A power tube's control grid is a fine winding carried by two of these uprights. The winding sits close to a 780 °C cathode and must stay cool, or it emits electrons itself. Heights are from the top face of the lower mica spacer.

- Spacers: 0.4 mm thick, 43 mm apart, with 0.98 mm round holes that must grip the upright.
- Winding: 0.1 mm wire, 71 turns at 0.6 mm pitch, the first at 0.35 mm on one upright and 0.65 mm on the other. Each rounds the upright's outer side in a bow of 1.16 mm radius, and must be locked to it.
- A cooling fin is welded on between 44.6 and 54.6 mm.
- On one of the two, a connecting ribbon, 1.2 mm high, is welded on from 0.5 mm below the datum downwards.
- Heat has to travel from the winding to the fin.
- Fired in hydrogen before it is mounted; then vacuum; 400,000 a year.

Heat decides the material. Carrying 0.1 W along 25 mm of 1 mm copper costs about 8 K; in stainless steel it would cost about 200 K. The rod is therefore plain copper wire, 1.0 mm across, which the 0.98 mm holes grip by 0.02 mm. The copper must be an oxygen-free grade: ordinary copper holds oxide, which turns to steam in the hydrogen firing and cracks the metal.

It is 58 mm long, from 3.9 mm below the datum to 54.1 mm above, or 0.3 mm higher on the other side of the grid. That covers the ribbon below and nearly the whole height of the fin above. Both ends are chamfered by 0.15 mm so that they find the holes of the spacers.

Seventy-one notches, 0.6 mm apart, follow the curve of the wire to a depth of 0.18 mm. Each turn lies just below the rod's surface, and a dent beside the notch pushes its lip shut over the wire. No weld or solder is needed at any turn.

The model, in FreeCAD:

```python
"""Control rod. Each turn of the wire is peened into a notch of its own.

The model's z = 0 is the rod's foot, 3.9 mm below the top face of the lower spacer.
MICA_Z and TOP_Z are heights from the lower end of the tube's base.
"""

from math import atan2, degrees, hypot
import FreeCAD as App
import Part
from FreeCAD import Vector

MICA_Z, MICA_T, CAGE_H = 40.8, 0.4, 43
TOP_Z = MICA_Z + CAGE_H + 2 * MICA_T
MIDDLE_Z = (MICA_Z + TOP_Z) / 2
FIN_H = 10
FIN_LIFT = 1.2
G1 = dict(y=3.2, rod=1.0, wire=0.1, pitch=0.6, half=1.15, end_turns=0)
END_PITCH, WOUND_H = 0.7, CAGE_H - 0.3  # the last turns stop each rod against the micas
SINK = 1.3  # how many wires deep each turn lies in its rod
ROD_POINT = 0.15
G1_ROD = (MICA_Z - 3.5, TOP_Z + FIN_LIFT + FIN_H - 0.5)


def bows(grid):
    """The wire runs level along the cathode's faces, and climbs half a pitch in a bow round each rod, the rear one first.

    Gives each bow's radius, its lean, and the place of its centre from the middle of the cage.
    """
    end = [END_PITCH / 2] * 2 * grid["end_turns"]
    rises = end + [grid["pitch"] / 2] * 2 * int((WOUND_H - 2 * sum(end)) / grid["pitch"]) + end
    apex, z = grid["y"] + grid["rod"] / 2 - SINK * grid["wire"], -sum(rises) / 2
    for k, rise in enumerate(rises):
        radius, lean = hypot(grid["half"], rise / 2), degrees(atan2(rise / 2, grid["half"]))
        turn = App.Placement(Vector(0, 0, 0), App.Rotation(Vector(0, 0, 1), 180.0 * k))
        yield radius, lean, turn * App.Placement(
            Vector(0, apex - radius, z + rise / 2), App.Rotation(Vector(0, 1, 0), lean)
        )
        z += rise


def notch(radius, d):
    """The room that a bow of wire d takes in its rod, and beside it the dent that has pushed the lip shut."""
    dent = Part.makeBox(radius, d, d, Vector(-radius / 2, -d / 2, -d / 2))
    dent.rotate(Vector(0, 0, 0), Vector(1, 0, 0), 45)
    dent.translate(Vector(0, radius + SINK * d, SINK * d))
    base = Vector(0, 0, -d / 2)
    ring = Part.makeCylinder(radius + d / 2, d, base).cut(
        Part.makeCylinder(radius - d / 2, d, base)
    )
    return Part.makeCompound([ring, dent])


grid = G1
ends = G1_ROD
front = False
peened = True

centre = App.Placement(
    Vector(0, grid["y"] if front else -grid["y"], MIDDLE_Z - ends[0]), App.Rotation()
)
rod = Part.makeCylinder(grid["rod"] / 2, ends[1] - ends[0])
rod = rod.makeChamfer(ROD_POINT, [e for e in rod.Edges if isinstance(e.Curve, Part.Circle)])
if peened:
    notches = []
    for radius, _, place in list(bows(grid))[front::2]:
        cutter = notch(radius, grid["wire"])
        cutter.Placement = centre * place
        notches.append(cutter)
    rod = rod.cut(Part.makeCompound(notches))

result = rod
Part.show(result)
```
